A slicer's arm is carried by a lift carriage that runs inside a closed column. Two upright plates connect them through slots in the column's front. Design the left one, which must also let the head's cables out.

Datum: the carriage's front face, y forward, and z up from its lower guide blocks. The column's front lies at y = 19, and its slot is 14 wide. The arm is a 50.8 square tube between the two plates. Its centre line starts at y = 45, z = 107 and climbs forward at 39°. Two 6 mm cables leave the carriage at z = 92, one above the other, run out through this same slot, and then turn sideways into the arm. A hood on the column leaves room up to z = 204. The guide blocks' screws, with washers of 9 mm, stand on the carriage's front face in this plate's plane, at z = 13 and z = 187.

If the slicer stalls against something, the plate is pulled or pushed with 1.2 kN along y, or with 5 kN up or down. Yearly need: 150.

The plate must be stiff upright yet thin enough for a slot of 14 mm. Flat 6.35 mm stainless 304, laser cut, leaves 3.8 mm on each side for the column's rubber lips. It is welded to the carriage and to the arm.

At the carriage it is 153 mm high, from z = 25 to 178, which stays 26 below the hood's limit and passes between the screws' washers with 7.5 mm to spare below and 4.5 mm above. It tapers forward to y = 125, where its slanting end spans nearly the whole depth of the arm, so the weld runs along the tube's side.

The cables need the same slot, so they run in the plate's own plane. A notch 20 mm high and 38 deep, with 4 mm corner radii, opens from the rear edge and ends 19 mm outside the column, where they turn into the arm. The root keeps 133 mm of height: 5,000 N / (133 × 6.35) = 5.9 MPa of shear. The force comes in through the arm's weld, about 105 mm ahead of the carriage, and so bends the root too: with the notch, its section modulus is 24,300 mm³, and 5,000 × 105 / 24,300 = 22 MPa. Stainless 304 yields at about 205 MPa, so the notch costs no strength that matters.

The model, in FreeCAD:

```python
"""Notched blade. One of the two plates that come out through the column's slots.

Here forward is -y: the carriage's front face lies at y = -41.15, and its lower guide blocks at z = 930.
"""

import FreeCAD as App
import Part
from FreeCAD import Vector

BAR = 6.35
SKIM = 0.6  # milled off the seats of rails and blocks after welding
RAILS = {15: (15, 15, 11, 4.5, 7.5, 5.3, 28, 4.3, 34, 61.4, 26, 26, 4, 5), 20: (20, 17.5, 14.6, 6, 9.5, 8.5, 30, 4.6, 44, 77.5, 36, 32, 5, 6)}
SPINE_Y = -8
SPINE_SEAT = SPINE_Y + SKIM
CARRIAGE_Y = SPINE_SEAT - RAILS[15][6] + SKIM - BAR
CABLE_Z = 1022
BRACKET = [(CARRIAGE_Y, 955), (-68, 955), (-166, 1063), (-126, 1100), (-64, 1108), (CARRIAGE_Y, 1108)]

notched = True

corners = [Vector(0, y, z) for y, z in BRACKET]
blade = Part.Face(Part.makePolygon(corners + corners[:1])).extrude(Vector(BAR, 0, 0))

if notched:  # the head's cable lies in it
    notch = Part.makeBox(BAR, 49, 20, Vector(0, -79, CABLE_Z - 8))
    inner = [e for e in notch.Edges if abs(e.CenterOfMass.y + 79) < 1e-4 and abs(e.Length - BAR) < 1e-4]
    blade = blade.cut(notch.makeFillet(4, inner))

result = blade
Part.show(result)
```
